Design the body of a window robot's track drive; 100,000 a year, damp service. Datum: x from the track's middle along the motor, y from sprocket to idler, z from the motor's axis toward the glass.

- Host posts at z 4, 4 mm holes: (-18, -23.8), (-18, 61.2), (-28.7, 24.6).
- Gearhead, 35.8 mm across, enters along +x to x -14.8; behind -33.8 it is wider. Beyond stand a 12 mm bush (y 0, z 6.5), three 5 mm collars, 1.3 high (radius 12.5; 20, 207, 310°), with 6.9 mm screw flanges, and 2.5 mm pins to x -13.8 at (y, z) (-10, 0.4), (-5.4, -8.4). Torque 3 N m.
- Wheel axes: y 0 and 56, z 6.5; both wheels are 28 mm across their teeth. Idler axle 4 mm, hub face x -7.8, 232 N here.
- Between the wheels, inside z -3.5 to 16.5, carry an 11 mm wide slide rail (50 N) and a side plate at x 11.5, with 2.9 mm tapping screws at y 22.7 and 33.3, z 6.05. Its 9 mm posts reach in round these screws to x 0, each with a 6 mm recess, 1 deep, that seats on a screw boss at x 1; the screws end at x -10.

One moulding has to hold gearhead, idler and rail in line, so I mould it in acetal with two slides: one for the socket, one for the bridge.

The socket is 40 mm outside with walls of about 1.8 to 1.95 mm. Its 1.8 mm floor thins to 1.4 mm under the screws, 0.1 more than the collars' height, so the screws always clamp it and then stop on steel. Each collar pushes with 3,000/(3 × 12.5) = 80 N on about 5 mm², or 16 MPa. The pins end in blind pockets with 0.6 mm of room, under low caps.

A hollow bridge, 25 × 17.1 mm at its root, crosses inside the track. It carries the rail, a stop for it and both screw bosses. The idler's axle is pressed into an 8 mm boss; 232 N over about 4 × 4.7 mm is 12 MPa.

Beam and gusset are open pockets, which keeps most walls even. Between the gusset's counterbore and a straight-sided beam pocket, though, the acetal would be 4.2 mm thick against about 1.7 mm elsewhere, and would sink or form voids. The beam's pocket therefore reaches back to x -23.6 from y 24.9 to 27.6, which leaves 1.8 mm beside the counterbore, and at most 3.2 mm where walls meet there. Inside corners are mostly rounded, and the ear floors are 2.5 mm thick and flat for the host's screws.

The model, in CadQuery:

```python
"""Frame."""

from math import acos, cos, degrees, radians, sin, tan
import cadquery as cq

DRAFT = 1
MOULDED_PLAY = 0.2
LEAD_IN = 0.3
PITCH = 8
RUN_LINKS = 7
IDLER_Y = RUN_LINKS * PITCH
AXLE_Z = 6.5
LINK_W = 16
LUG_W = 2.3
BARREL_W = LINK_W - 2 * LUG_W - 2 * MOULDED_PLAY
IDLER_HUB_W = 15.6
AXLE_D = 4
WALL = 1.6
FRAME_FRONT, FRAME_REAR, BEAM_REAR = -13, -33.5, -23
MOUNT_Z, TOP_Z, EAR_FLOOR = 4, 18.5, 2.5
SOCKET_R, SOCKET_BORE_R, SOCKET_FLOOR = 20, 18.05, 1.8
MOUNT_HOLE_D, COUNTERBORE_D, HOLE_SPACING = 4, 6.8, 85
INNER_ROW_X, INNER_EAR_Y, INNER_EAR_TOP = -18, -23.8, 13.5
BEAM_END, BEAM_HOLE_Y = 66.3, INNER_EAR_Y + HOLE_SPACING
BOSS_AT, BOSS_R = (-28.7, 24.6), 4.7
BRIDGE_Y, BRIDGE_W, BRIDGE_TOP, BRIDGE_BOTTOM = IDLER_Y / 2, 25, 14.6, -2.5
BRIDGE_Z, BRIDGE_R = (BRIDGE_TOP + BRIDGE_BOTTOM) / 2, 2.6
EDGE_R = 0.5
ROOT_R, POCKET_CORNER_R = SOCKET_FLOOR / 2, 1  # inside corners of walls and bosses
RELIEF_R, RELIEF_DEPTH, RELIEF_W = 0.5, 0.25, 2  # the corner of the socket's floor is rounded in a relief, clear of the gearhead's plate
APRON_FROM = 10
SHUT_OFF = 5  # lean of the parting's step behind the cupped ear
STEP_X = BEAM_REAR + 0.05
STEP_FOOT_X = STEP_X - MOUNT_Z * tan(radians(SHUT_OFF))
AXLE_BOSS_D, AXLE_BOSS_X = 8, IDLER_HUB_W / 2 + MOULDED_PLAY
TIE_SPACING, TIE_BOSS_D, TIE_PILOT_D, TIE_END = 10.6, 5.8, 2.3, 1  # screw bosses in the bridge
TIES = [(BRIDGE_Y + side * TIE_SPACING / 2, BRIDGE_Z) for side in (-1, 1)]
RAIL_W = BARREL_W
STOP_X, STOP_L, STOP_T = RAIL_W / 2 + 0.1, 18, 1.2
SIDE_IN = 11.5
FRONT_PLATE_T = 2
REAR_PLATE_T = 2
PILLAR_L = 17
COLLAR_THREAD, COLLAR_H, COLLAR_CIRCLE_R, COLLAR_ANGLES = 3, 1.3, 12.5, (20, 207, 310)
COLLAR_D = COLLAR_THREAD + FRONT_PLATE_T
FLOOR_SQUEEZE = 0.1
MOUNT_FLANGE_D = 6.9
MOUNT_SEAT_X = FRAME_FRONT - SOCKET_FLOOR + COLLAR_H + FLOOR_SQUEEZE  # here the screws' flanges meet the floor, before they are tightened to 1 N m and squeeze it
FRONT_PLATE_X = FRAME_FRONT - SOCKET_FLOOR - FRONT_PLATE_T
GEARS_X = FRONT_PLATE_X - PILLAR_L
MOTOR_X = GEARS_X - REAR_PLATE_T
MODULE = 0.5
LAST_MODULE = 0.6
PINION_TEETH, LAST_PINION_TEETH, WHEEL_TEETH = 10, 9, 30
CENTRES = MODULE * (PINION_TEETH + WHEEL_TEETH) / 2
LAST_CENTRES = LAST_MODULE * (LAST_PINION_TEETH + WHEEL_TEETH) / 2
GEAR_PIN_D = 2.5
GEAR_PIN_L = 22
PIN_POCKET_D, PIN_END_ROOM, PIN_CAP_D, PIN_CAP_T = GEAR_PIN_D + 0.6, 0.6, GEAR_PIN_D + 1, 0.8  # the frame's pockets leave room for the length tolerance of pins and gearhead
PIN_POCKET_X = MOTOR_X + GEAR_PIN_L + PIN_END_ROOM
BUSH_D = 12


def polar(r, angle):
    return r * cos(radians(angle)), r * sin(radians(angle))


def across(x):
    """Workplane square to the axles: its x is the product's y, its y points up."""
    return cq.Workplane("YZ", origin=(x, 0, 0))


OUTPUT = (0, AXLE_Z)
FIRST_PIN_ANGLE = 90 + degrees(acos((CENTRES**2 + AXLE_Z**2 - LAST_CENTRES**2) / (2 * CENTRES * AXLE_Z)))
FIRST_PIN, SECOND_PIN = polar(CENTRES, FIRST_PIN_ANGLE), polar(CENTRES, FIRST_PIN_ANGLE + 60)
COLLARS = [polar(COLLAR_CIRCLE_R, angle) for angle in COLLAR_ANGLES]


def cone(x, spot, r1, r2, length):
    """Cone parallel to the axles, which starts at x with r1 and ends with r2."""
    return cq.Solid.makeCone(r1, r2, length, cq.Vector(x, *spot), cq.Vector(1, 0, 0))


def edges_at(x, spot, w, h):
    """Selects the edges that lie in the plane at x, in a window around the spot."""
    y, z = spot
    return cq.selectors.BoxSelector((x - 0.05, y - w / 2, z - h / 2), (x + 0.05, y + w / 2, z + h / 2), boundingbox=True)


def bridge_prism(inset, angle):
    """Drafted prism along the bridge, inset from its outside."""
    section = (
        cq.Sketch()
        .rect(BRIDGE_W - 2 * inset, BRIDGE_TOP - BRIDGE_BOTTOM - 2 * inset)
        .vertices()
        .fillet(max(BRIDGE_R - inset, POCKET_CORNER_R))
    )
    return (
        cq.Workplane("YZ", origin=(FRAME_FRONT, BRIDGE_Y, BRIDGE_Z))
        .placeSketch(section)
        .extrude(SIDE_IN - FRAME_FRONT, taper=angle)
    )


floor_z = MOUNT_Z + EAR_FLOOR
beam_w, deep = FRAME_FRONT - BEAM_REAR, TOP_Z - floor_z

# Beam, gusset and the boss for the third host post
gusset = (
    cq.Workplane(origin=(FRAME_REAR - 1, 0, MOUNT_Z))
    .rect(FRAME_FRONT - FRAME_REAR + 2, BOSS_AT[1] - 3, centered=False)
    .extrude(TOP_Z - MOUNT_Z, taper=DRAFT / 2)
)
frame = (
    cq.Workplane(origin=(0, 0, MOUNT_Z))
    .moveTo(FRAME_FRONT + 1, BOSS_AT[1] - BOSS_R)
    .lineTo(FRAME_FRONT + 1, BEAM_END)
    .lineTo(BEAM_REAR + 0.8, BEAM_END)
    .tangentArcPoint((-0.8, -0.8))
    .lineTo(BEAM_REAR, BOSS_AT[1] + BOSS_R + 1.5)
    .tangentArcPoint((-1.5, -1.5))
    .lineTo(BOSS_AT[0], BOSS_AT[1] + BOSS_R)
    .threePointArc((BOSS_AT[0] - BOSS_R, BOSS_AT[1]), (BOSS_AT[0], BOSS_AT[1] - BOSS_R))
    .close()
    .extrude(TOP_Z - MOUNT_Z, taper=DRAFT / 2)
    .union(gusset)
    .faces(">Z")
    .edges()
    .fillet(EDGE_R)
)

# Open pockets of beam and gusset, parted by a rib
pocket_rear, pocket_front = BEAM_REAR + WALL + 0.2, FRAME_FRONT - WALL - 0.1
pocket_y, pocket_end = BOSS_AT[1] + 0.3, BEAM_HOLE_Y - 0.7
# The beam's pocket reaches back beside the gusset's counterbore, so that no thick lump is left there
nook_x, nook_end = BOSS_AT[0] + BOSS_R + 0.4, pocket_y + BOSS_R - WALL - 0.4
gusset_w, gusset_l = pocket_front - FRAME_REAR - WALL, BOSS_AT[1] - 8 - WALL
pockets = (
    cq.Sketch()
    .polygon([
        (nook_x, pocket_y),
        (pocket_front, pocket_y),
        (pocket_front, pocket_end),
        (pocket_rear, pocket_end),
        (pocket_rear, nook_end),
        (nook_x, nook_end),
        (nook_x, pocket_y),
    ])
    .push([(pocket_front - gusset_w / 2, 8 + gusset_l / 2)])
    .rect(gusset_w, gusset_l)
    .push([BOSS_AT, (INNER_ROW_X, BEAM_HOLE_Y - 0.3)])
    .circle(BOSS_R + 0.2, mode="s")
    .reset()
    .vertices()
    .fillet(POCKET_CORNER_R)
)
frame = frame.cut(
    cq.Workplane(origin=(0, 0, floor_z))
    .placeSketch(pockets)
    .extrude(deep + 1, taper=-DRAFT / 2)
    .faces("<Z")
    .edges()
    .fillet(ROOT_R)
)

# Counterbores; their floors stay flat for the host's screws
bore_r = COUNTERBORE_D / 2 - 0.1
frame = frame.cut(
    cq.Workplane(origin=(INNER_ROW_X, BEAM_HOLE_Y + 0.1, floor_z))
    .moveTo(-bore_r, 0)
    .threePointArc((0, -bore_r), (bore_r, 0))
    .lineTo(bore_r, COUNTERBORE_D / 2 - ROOT_R)
    .tangentArcPoint((-ROOT_R, ROOT_R))
    .lineTo(ROOT_R - bore_r, COUNTERBORE_D / 2)
    .tangentArcPoint((-ROOT_R, -ROOT_R))
    .close()
    .extrude(deep + 1, taper=-DRAFT / 2)
)
frame = frame.cut(
    cq.Workplane(origin=(*BOSS_AT, floor_z))
    .circle(bore_r)
    .extrude(deep + 1, taper=-DRAFT / 2)
)
widening = 2 * 5 * tan(radians(3 * DRAFT))
frame = frame.cut(
    cq.Workplane(origin=(BOSS_AT[0] - BOSS_R, BOSS_AT[1] - 0.4, TOP_Z - 4))
    .rect(BOSS_R, 5)
    .workplane(offset=5)
    .rect(BOSS_R + widening, 5 + widening)
    .loft(ruled=True)
)

# Cupped ear ahead of the socket
frame = frame.union(
    cq.Workplane(origin=(INNER_ROW_X, INNER_EAR_Y + 5, MOUNT_Z))
    .slot2D(10 + beam_w - 0.1, beam_w - 0.1, 90)
    .extrude(INNER_EAR_TOP - MOUNT_Z, taper=DRAFT / 2)
    .faces(">Z")
    .edges()
    .fillet(EDGE_R)
)
frame = frame.cut(
    cq.Workplane(origin=(INNER_ROW_X, INNER_EAR_Y + 5, floor_z))
    .slot2D(10 + COUNTERBORE_D + 0.2, COUNTERBORE_D + 0.2, 90)
    .extrude(INNER_EAR_TOP - floor_z, taper=-DRAFT / 2)
)
frame = frame.cut(
    cq.Workplane(origin=(0, 0, MOUNT_Z))
    .pushPoints([(INNER_ROW_X, INNER_EAR_Y), (INNER_ROW_X, BEAM_HOLE_Y), BOSS_AT])
    .circle(MOUNT_HOLE_D / 2)
    .extrude(EAR_FLOOR)
)

# Apron under the beam, which carries bridge and axle
floor_x = FRAME_FRONT - SOCKET_FLOOR
frame = frame.union(
    cq.Workplane(origin=(floor_x, APRON_FROM, MOUNT_Z))
    .rect(SOCKET_FLOOR + 1, IDLER_Y + AXLE_BOSS_D - 12, centered=False)
    .extrude(BRIDGE_BOTTOM - MOUNT_Z - 1, taper=DRAFT)
)

# The apron's root is rounded as far as the last screw's seat
reach, lean = 2 * ROOT_R, 2 * ROOT_R * tan(radians(DRAFT))
root_l = BEAM_HOLE_Y - COUNTERBORE_D / 2 - APRON_FROM
frame = frame.union(
    cq.Workplane("XZ", origin=(floor_x, APRON_FROM, MOUNT_Z))
    .polyline([(0, 0), (-reach, 0), (-reach, 1), (1, 1), (1, -reach), (lean, -reach)])
    .close()
    .extrude(-root_l)
    .edges(cq.selectors.NearestToPointSelector((floor_x, APRON_FROM + root_l / 2, MOUNT_Z)))
    .fillet(ROOT_R)
)

# Under the ear the socket's flank runs straight; this pad ends on the parting's leaning step
frame = frame.union(
    across(STEP_FOOT_X)
    .polyline([(0, 0), (0, MOUNT_Z), (-SOCKET_R - 0.1, MOUNT_Z), (-SOCKET_R, 0)])
    .close()
    .extrude(beam_w + 1)
)
frame = frame.cut(
    cq.Workplane("XZ")
    .polyline([(STEP_FOOT_X, 0), (STEP_X, MOUNT_Z), (STEP_FOOT_X, MOUNT_Z)])
    .close()
    .extrude(SOCKET_R + 1)
)

# Socket; its other flank runs straight on up to the gusset. It meets the floors of gusset and ear in a radius
for side, start, length in (
    (1, FRAME_REAR, FRAME_FRONT - FRAME_REAR),
    (-1, INNER_ROW_X - COUNTERBORE_D / 2 - 0.5, COUNTERBORE_D + 1),
):
    flank, end = side * (SOCKET_R + 0.1), side * (SOCKET_R + 1.2)
    meet = side * (SOCKET_R**2 - floor_z**2) ** 0.5
    middle = start + length / 2
    socket = (
        across(start)
        .moveTo(side * SOCKET_R, 0)
        .lineTo(flank, MOUNT_Z)
        .lineTo(end, MOUNT_Z)
        .lineTo(end, floor_z)
        .lineTo(meet, floor_z)
        .threePointArc((-side * SOCKET_R, 0), (side * SOCKET_R, 0))
        .close()
        .extrude(length)
        .edges(cq.selectors.NearestToPointSelector((middle, meet, floor_z)))
        .fillet(ROOT_R)
    )
    if side > 0:
        socket = socket.edges(cq.selectors.NearestToPointSelector((middle, flank, MOUNT_Z))).fillet(ROOT_R)
    frame = frame.union(socket)
frame = frame.intersect(across(FRAME_REAR).rect(200, 200).extrude(FRAME_FRONT - FRAME_REAR))

# Drafted bore with its relief and lead-in
relief_x, mouth_r = floor_x + RELIEF_DEPTH, SOCKET_BORE_R + (floor_x - FRAME_REAR) * tan(radians(DRAFT / 2))
frame = frame.cut(
    cq.Workplane("XY")
    .polyline([
        (FRAME_REAR, 0),
        (floor_x, 0),
        (floor_x, SOCKET_BORE_R - RELIEF_W),
        (relief_x, SOCKET_BORE_R - RELIEF_W / 2),
        (relief_x, SOCKET_BORE_R),
        (FRAME_REAR, mouth_r),
    ])
    .close()
    .revolve(360, (0, 0, 0), (1, 0, 0))
    .faces(">X")
    .edges(cq.selectors.RadiusNthSelector(-1))
    .fillet(RELIEF_R)
)
frame = frame.cut(cone(FRAME_REAR, (0, 0), SOCKET_BORE_R + 0.6, SOCKET_BORE_R - 0.4, 1))

# The socket's floor takes the gearhead's bush and collars, and shuts in its pins under two low caps
cap_h = PIN_POCKET_X + PIN_CAP_T - FRAME_FRONT
for spot in (FIRST_PIN, SECOND_PIN):
    frame = frame.union(cone(FRAME_FRONT, spot, PIN_CAP_D / 2 + cap_h, PIN_CAP_D / 2, cap_h))
for spots, d, depth in (
    ([OUTPUT], BUSH_D + 0.16, SOCKET_FLOOR),
    (COLLARS, COLLAR_D + MOULDED_PLAY, SOCKET_FLOOR),
    ([FIRST_PIN, SECOND_PIN], PIN_POCKET_D, PIN_POCKET_X - floor_x),
):
    frame = frame.cut(across(floor_x).pushPoints(spots).circle(d / 2).extrude(depth))
    for spot in spots:
        frame = frame.cut(cone(floor_x, spot, d / 2 + LEAD_IN, d / 2, LEAD_IN))

# Hollow bridge through the track
frame = (
    frame.union(bridge_prism(0, DRAFT / 2).faces(">X").edges().chamfer(2 * LEAD_IN))
    .edges(edges_at(FRAME_FRONT, (BRIDGE_Y, BRIDGE_Z), BRIDGE_W + 0.2, BRIDGE_TOP - BRIDGE_BOTTOM + 0.2))
    .fillet(ROOT_R)
)
frame = frame.cut(bridge_prism(WALL + 0.3, -DRAFT / 2).faces("<X").edges().fillet(ROOT_R))

# Stop for the slide rail
frame = frame.union(
    cq.Workplane(origin=(-STOP_X - WALL, BRIDGE_Y - STOP_L / 2, BRIDGE_TOP - 0.5))
    .rect(WALL, STOP_L, centered=False)
    .extrude(STOP_T + 0.5, taper=DRAFT)
)

# Screw bosses and the axle's seat
tie_l = TIE_END - FRAME_FRONT
tie_draft = tie_l * tan(radians(DRAFT / 2))
tie_r, pilot_r = TIE_BOSS_D / 2 + 0.12, TIE_PILOT_D / 2 - 0.1
for spot in TIES:
    frame = frame.union(cone(FRAME_FRONT, spot, tie_r, tie_r - tie_draft, tie_l))
frame = frame.edges(
    edges_at(FRAME_FRONT, (BRIDGE_Y, BRIDGE_Z), TIE_SPACING + TIE_BOSS_D + 1, TIE_BOSS_D + 1)
).fillet(ROOT_R)
for spot in TIES:
    frame = frame.cut(cone(FRAME_FRONT, spot, pilot_r, pilot_r + tie_draft, tie_l))
seat_l = -AXLE_BOSS_X - FRAME_FRONT
frame = (
    frame.union(cone(FRAME_FRONT, (IDLER_Y, AXLE_Z), AXLE_BOSS_D / 2, AXLE_BOSS_D / 2 - seat_l * tan(radians(DRAFT)), seat_l))
    .edges(edges_at(FRAME_FRONT, (IDLER_Y, AXLE_Z), AXLE_BOSS_D + 1, AXLE_BOSS_D + 1))
    .fillet(ROOT_R)
)
frame = (
    frame.copyWorkplane(across(-AXLE_BOSS_X))
    .pushPoints([(IDLER_Y, AXLE_Z)])
    .cskHole(AXLE_D - 0.08, AXLE_D + 0.6, 90, depth=seat_l)
)

# Seats of the mounting screws
frame = frame.cut(
    across(MOUNT_SEAT_X)
    .pushPoints(COLLARS)
    .circle(MOUNT_FLANGE_D / 2 + 0.15)
    .extrude(FRAME_FRONT + ROOT_R - MOUNT_SEAT_X)
)

# Draft above the bridge
frame = frame.cut(
    cq.Workplane("XZ")
    .polyline([(FRAME_FRONT, BRIDGE_TOP + ROOT_R + 0.1), (FRAME_FRONT, TOP_Z), (FRAME_FRONT - 0.1, TOP_Z)])
    .close()
    .extrude(-BEAM_END)
)

result = frame
```
